Two wheels of a tracked robot sit on one axle, one on each side of the 8 mm steel arm that carries it. From the arm's middle plane, each wheel's bearing (20 × 42 × 16 mm) must lie between 30 and 46 mm, and the inside of its hub cap is at 52 mm. The arm has a 25.2 mm hole, and the axle stays in it for good. The axle stands still while the wheels turn; at a track change the wheels must slide off by hand and go back to the same place. One wheel may carry 880 N at the middle of its tread, 40 mm out. The firm builds 800 of these a year, for wet and muddy work.

The load is small for the size that the bearings impose. At the arm's face, 880 N × 36 mm = 32 N m in a 25 mm round gives 21 MPa. S355 is chosen because it welds readily to the arm, and turning gives every diameter from one bar.

The middle is 25 mm and the ends step down to 20 mm, so each bearing has a 2.5 mm shoulder at 30 mm. The load's direction is fixed relative to the standing inner ring, so the ring needs no press fit. The seat is 19.98 mm, and the wheel slides off by hand. With 0.02 mm of play, that holds only on clean metal: the seats and grooves are masked when the axle is painted against rust, and greased before the wheels go on. A groove of 19 × 1.3 mm begins at 46 mm for a standard 20 mm circlip.

The tip ends at 49.5 mm, 2.5 mm short of the cap, and has enough metal beyond the groove to hold the clip. A 28 mm collar, 3 mm wide, starts 4 mm from the middle. The arm is pushed against it, which centres the axle before welding.

The model, in FreeCAD:

```python
"""Wheel axle."""

import math
import FreeCAD as App
import Part
from FreeCAD import Vector

PRESS = 0.02  # play of the bearing seats: they are turned this much under the bearing's bore
WHEEL_GAP = 23
HUB_BEARING, BEARING_AT = (20, 42, 16), 7  # 3004, and its place from the wheel's back
AXLE_D = 25
AXLE_TIP = 3.5
CLIP_SLOT = 1.3
CLIP_GROOVE = {10: 9.6, 20: 19, 25: 23.9}
AXLE_SEAT = HUB_BEARING[0] - PRESS  # g6: the inner rings stand still, and slide on by hand
COLLAR_UP, COLLAR_TO = 1.5, 7  # height of the collar that the arm is welded against, and its far face from the middle
SEAT_FROM = WHEEL_GAP + BEARING_AT
SEAT_TO = SEAT_FROM + HUB_BEARING[2]
ARM_T = 8


def half_section(*points):
    """The (radius, z) section of a turned piece; a third number chamfers that corner."""
    corners = []
    for k, p in enumerate(points):
        sides = [points[k - 1], points[(k + 1) % len(points)]] if len(p) > 2 else []
        corners += [tuple(p[i] + (q[i] - p[i]) * p[2] / math.dist(p[:2], q[:2]) for i in (0, 1)) for q in sides] or [p]
    return Part.Face(Part.makePolygon([Vector(x, 0, z) for x, z in corners + corners[:1]]))


def axle_end(at):
    """A wheel's bearing seat up to its circlip at at, and the tip beyond."""
    r, groove = AXLE_SEAT / 2, CLIP_GROOVE[HUB_BEARING[0]] / 2
    return [(r, at), (groove, at), (groove, at + CLIP_SLOT), (r, at + CLIP_SLOT), (r, at + AXLE_TIP, 0.5), (0, at + AXLE_TIP)]


r, stop = AXLE_D / 2, ARM_T / 2
end = [(r, SEAT_FROM, 0.5), (AXLE_SEAT / 2, SEAT_FROM), *axle_end(SEAT_TO)]
section = half_section(*[(p[0], -p[1], *p[2:]) for p in end[::-1]], (r, stop), (r + COLLAR_UP, stop), (r + COLLAR_UP, COLLAR_TO), (r, COLLAR_TO), *end)
axle = section.revolve(Vector(0, 0, 0), Vector(0, 0, 1), 360)

result = axle
Part.show(result)
```
